This is the shell of an underwater ring motor, and it carries everything else. Measured from mid-length on the axis, front positive, it holds a bonded core of 421.8 mm diameter from -30 to +30 mm, which slides in from the rear and needs a stop. At ±71 mm sit two bearing carriers with 421.9 mm registers, 4 mm deep. Each has 16 M6 screws on a 434 mm circle, straddling the crown, and 16 M6 screw tips that reach 4 mm past the joint on a 422 mm circle, one at the crown. An aluminium mounting socket, which reaches from -85 to +85 mm, stands on the crown and takes 3,600 N of thrust from the axis. A terminal block, 55.6 mm wide, rises through the crown from -27.8 to +56.8 mm. Below, a boss, bedded in sealant that keeps water from its screw holes, hangs on four M8 screws from inside, ±10° and ±20 mm off centre, whose heads the core covers. Resin fills the inside and must keep sea water out; 120 a year.

The carriers' screws set the wall. An M6 thread on a 434 mm circle needs metal on both sides, so the tube runs from 211 to 225 mm radius and leaves 5 mm outside the thread and 3 mm inside, or 2 mm where the resin's grooves pass it. I use 6061-T6 tube, because it welds to the socket and carries heat to the water. Port, bevels and screw holes need the mill anyway, so the bores are milled too.

- A shoulder 1.5 mm high, at +30 mm, stops the core.
- The port is 56 × 85 mm, which gives the terminal block 0.2 mm all round.
- A 5 mm deep bevel in each end face, under the socket, takes a weld that can be milled flush. Bores are finished after welding.
- A groove near each end keys the resin, which shrinks onto its flanks and stops water.
- Reliefs of 8 mm clear the screw tips.
- The M8 countersinks lie 1 mm deep, so the core slides over the heads.

CAD program (CadQuery, mm):

```python
"""Stator housing, built about Z from mid-length, with +Z toward the front and +Y toward the crown."""

from math import radians, tan
import cadquery as cq

PITCH = {4: 0.7, 5: 0.8, 6: 1.0, 8: 1.25, 10: 1.5}  # ISO metric coarse
TAP_DRILL = {4: 3.3, 5: 4.2, 6: 5.0, 8: 6.8, 10: 8.5}
CLEARANCE = {4: 4.5, 5: 5.5, 6: 6.6, 8: 9.0}
RIM = {4: 0.3, 5: 0.3, 6: 0.3, 8: 0.4}  # straight rim of a DIN 7991 head
LEAD = 0.5  # lead-in and edge chamfer
OUTER_R = 225
HOUSING_HALF = 71
SEAT_R = 211  # bore for the core and for the bearing carriers' registers
SHOULDER_R = 209.5  # stops the core
REGISTER_DEPTH = 5
RING_SCREWS, RING_SCREW_R, RING_THREAD = 16, 217, 13  # DIN 7991 M6x25
PORT_W, PORT_FRONT, PORT_REAR, PORT_CORNER = 56, 57, -28, 6.5  # cable port in the crown
KEY_R, KEY_Z, KEY_W = 212, 60, 3  # the casting shrinks onto the flanks of these grooves, which stop the water
SADDLE_SCREW_ANGLE = 10
SADDLE_SCREW_Z = 20
SADDLE_SINK = 1
END_BEVEL, END_BEVEL_ARC, END_BEVEL_ANGLE = 5, 14, 60  # weld bevel in each end of the housing, under the socket
BEVEL_CLEAR, BEVEL_REACH = 0.5, 10  # run-outs of both bevels: their centre outside the wall, and their greatest radius
STACK = 60
YOKE_R = 204.4
NOZZLE_SCREWS = 16
NOZZLE_SCREW_R = 211
TIP_RELIEF = 8


def section(*points):
    """A closed (r, z) outline to revolve about Z."""
    return cq.Workplane("XZ").polyline(points).close()


def drilled_depth(size, thread):
    return thread + 2 * PITCH[size]


def countersink_d(size, sink):
    return 2 * (size + RIM[size] + sink)


def countersunk(size, depth, sink):
    """A clearance hole with a 90 degree seat for a DIN 7991 head, going down from z = 0."""
    mouth, bore = countersink_d(size, sink) / 2, CLEARANCE[size] / 2
    outline = section((0, 1), (mouth + 1, 1), (bore, bore - mouth), (bore, -depth), (0, -depth))
    return outline.revolve(360, (0, 0), (0, 1))


def bevel(r, arc, angle):
    """A weld bevel with round run-outs in a wall about Z. Its middle lies on +X; it leaves the wall at z = 0 and deepens downward at the angle."""
    middle, outside, slope = r + BEVEL_CLEAR, BEVEL_CLEAR / 2, tan(radians(angle))
    foot, top = (BEVEL_CLEAR - BEVEL_REACH) / slope, outside / slope
    flank = [(middle - BEVEL_REACH, foot), (middle, foot), (middle, top), (r + outside, top)]
    vee = section(*flank).revolve(arc, (0, 0), (0, 1)).rotate((0, 0, 0), (0, 0, 1), -arc / 2)
    for side in (-1, 1):
        run_out = section(*flank).revolve(90, (middle, 0), (middle, -side))
        vee = vee.union(run_out.rotate((0, 0, 0), (0, 0, 1), side * arc / 2))
    return vee


def end_bevel():
    return (
        bevel(OUTER_R, END_BEVEL_ARC, END_BEVEL_ANGLE)
        .rotate((0, 0, 0), (1, 0, 0), 180)
        .rotate((0, 0, 0), (0, 0, 1), 90)
        .translate((0, 0, HOUSING_HALF - END_BEVEL))
    )


h, c, ledge = HOUSING_HALF, LEAD, HOUSING_HALF - REGISTER_DEPTH
housing = section(
    (SEAT_R + c, -h), (OUTER_R - c, -h), (OUTER_R, c - h), (OUTER_R, h - c), (OUTER_R - c, h), (SEAT_R + c, h),
    (SEAT_R, h - c), (SEAT_R, ledge), (SHOULDER_R, ledge), (SHOULDER_R, STACK / 2), (SEAT_R, STACK / 2), (SEAT_R, c - h),
).revolve(360, (0, 0), (0, 1))

# cable port
port = (
    cq.Workplane("XY")
    .box(PORT_W, OUTER_R, PORT_FRONT - PORT_REAR, centered=(True, False, True))
    .edges("|Y")
    .fillet(PORT_CORNER)
    .translate((0, YOKE_R, (PORT_FRONT + PORT_REAR) / 2))
)
housing = housing.cut(port)

# key grooves, weld bevels, ring screws and nozzle reliefs, the same at both ends
key = cq.Workplane("XY", origin=(0, 0, KEY_Z)).circle(KEY_R).circle(YOKE_R).extrude(KEY_W)
ring_thread = (
    cq.Workplane("XY", origin=(0, 0, h))
    .polarArray(RING_SCREW_R, 180 / RING_SCREWS, 360, RING_SCREWS)
    .circle(6 / 2)
    .extrude(-RING_THREAD)
)
ring_drill = (
    cq.Workplane("XY", origin=(0, 0, h))
    .polarArray(RING_SCREW_R, 180 / RING_SCREWS, 360, RING_SCREWS)
    .circle(TAP_DRILL[6] / 2)
    .extrude(-drilled_depth(6, RING_THREAD))
)
nozzle_relief = (
    cq.Workplane("XY", origin=(0, 0, h))
    .polarArray(NOZZLE_SCREW_R, 0, 360, NOZZLE_SCREWS)
    .circle(TIP_RELIEF / 2)
    .extrude(-REGISTER_DEPTH)
)
for tool in (key, end_bevel(), ring_thread, ring_drill, nozzle_relief):
    housing = housing.cut(tool).cut(tool.mirror("XY"))

# saddle screws, sunk from the bore
saddle_hole = countersunk(8, 20, SADDLE_SINK).rotate((0, 0, 0), (0, 1, 0), -90)
for a in (-SADDLE_SCREW_ANGLE, SADDLE_SCREW_ANGLE):
    for z in (-SADDLE_SCREW_Z, SADDLE_SCREW_Z):
        housing = housing.cut(saddle_hole.translate((SEAT_R, 0, z)).rotate((0, 0, 0), (0, 0, 1), 270 + a))

result = housing
```
